- Grips one blade of a fuse link in a 690 V AC switch. The moving blade makes and breaks the circuit here. 120,000 a year, one shape for all places.
- Datum: top of a 40 mm wide terminal bar, at the jaw's centre. The bar has two 5.3 mm holes 12 mm apart along the blade. M5 screws pass up through them into a nut plate, 15 x 24 x 5 mm, that lies inside the jaw.
- The upright blade is 6 x 32 mm. Its lower edge is 27 mm up and its end 15 mm outward. It swings in from above.
- A steel spring presses each side with 240 N, 40 mm up. At friction 0.2 the blade drags with 96 N.
- 630 A continuous, at most 3.5 A/mm².
- At half the places an arc chamber starts 65 mm up and covers the outward side. Arcs must stay off the gripping faces.
- Room: 63 mm high, 15.4 mm each way along the blade.
- Indoor air, -25 to 55 °C.

The current sets the copper section and a separate spring gives the grip, so the jaw can be plain conductive copper. At 3.5 A/mm², 630 A needs 180 mm². The room allows legs 30 mm wide, so two legs of 3 mm strip give 2 x 30 x 3 = 180 mm².

At 120,000 a year it is pressed in a progressive die from half-hard strip, then silver-plated, because bare copper tarnishes and its contact resistance rises. Bends have a 3 mm inside radius, one thickness, to keep the strip from cracking.

The foot is 24 mm wide inside, so the 15 mm nut plate lies flat between the bends. Above it the legs close in to 6 mm apart and lie flat on the blade where the spring presses.

The legs end 47 mm above the bar. Only a 9 mm wide horn on each, at the outward edge, rises 12 mm further. The horns flare to lead the blade in, touch it first and leave it last, so an arc starts there, off the gripping faces and, where there is a chamber, under it.

The model, in OpenSCAD:

```openscad
// Contact jaw. Its horns touch the blade first and leave it last. The faces get contact grease.
// The bar's top, the datum, is at z = 30 here, so heights are 30 more than above it; +y points outward.

$fn = 96;
eps = 0.01;

DECK = 95;
BLADE_Z = 57;
BLADE_H = 32;
BLADE_T = 6;
BAR_W = 40;
BAR_T = 5;
BAR_Z = 25;
BAR_TOP = BAR_Z + BAR_T;
JAW_W = 30;
JAW_T = 3;
JAW_R = 3;
JAW_SCREW_PITCH = 12;
JAW_HOLE = 5.3;
JAW_X = (BLADE_T + JAW_T) / 2;
JAW_TOP = 77;  // only the arcing horns, under the chamber, rise above JAW_TOP
HORN_W = 9;
JAW_LINE = [
    [13.5, BAR_TOP + JAW_T / 2],
    [13.5, 43],
    [JAW_X, 61],
    [JAW_X, JAW_TOP + 5],
    [JAW_X + 1.3, BLADE_Z + BLADE_H - 0.3]
];

function unit(v) = v / norm(v);
function left(v) = [-v.y, v.x];

// The points of one side, led by their twins across x = 0.
function both(half) = concat(
    [for (i = [len(half) - 1 : -1 : 0]) [-half[i].x, half[i].y]],
    half
);

// The arc that rounds corner p between a and b, shifted to the left by shift.
function bend(a, p, b, radius, shift) =
    let (
        u = unit(p - a),
        v = unit(b - p),
        turn = atan2(cross(u, v), u * v),
        side = sign(turn),
        centre = p + unit(v - u) * radius / cos(turn / 2),
        start = atan2(u.y, u.x) - side * 90,
        r = radius - side * shift,
        n = ceil($fn * abs(turn) / 360)
    )
    [for (i = [0 : n])
        let (angle = start + turn * i / n)
        centre + r * [cos(angle), sin(angle)]];

// A line with rounded corners, shifted to the left by shift.
function edge(line, radius, shift) =
    let (n = len(line))
    concat(
        [line[0] + shift * left(unit(line[1] - line[0]))],
        [for (i = [1 : n - 2])
            each bend(line[i - 1], line[i], line[i + 1], radius, shift)],
        [line[n - 1] + shift * left(unit(line[n - 1] - line[n - 2]))]
    );

// Draws a rectangle between two x and two y.
module span(xs, ys) {
    translate([xs[0], ys[0]])
        square([xs[1] - xs[0], ys[1] - ys[0]]);
}

// The section of a strip bent along a middle line, with this inside radius.
module strip(line, thickness, radius) {
    middle = radius + thickness / 2;
    right_edge = edge(line, middle, -thickness / 2);
    polygon(concat(
        edge(line, middle, thickness / 2),
        [for (i = [len(right_edge) - 1 : -1 : 0]) right_edge[i]]
    ));
}

module lyre(line, width, thickness, radius) {
    difference() {
        rotate([90, 0, 0])
            linear_extrude(width, center = true)
                strip(both(line), thickness, radius);
        for (y = [-1, 1] * JAW_SCREW_PITCH / 2)
            translate([0, y, line[0].y])
                cylinder(h = thickness + 2 * eps, d = JAW_HOLE, center = true);
    }
}

module jaw() {
    difference() {
        lyre(JAW_LINE, JAW_W, JAW_T, JAW_R);
        rotate([90, 0, 90])
            linear_extrude(BAR_W, center = true)
                offset(r = 2) offset(delta = -2)
                    span([-JAW_W, JAW_W / 2 - HORN_W], [JAW_TOP, DECK]);
    }
}

jaw();
```
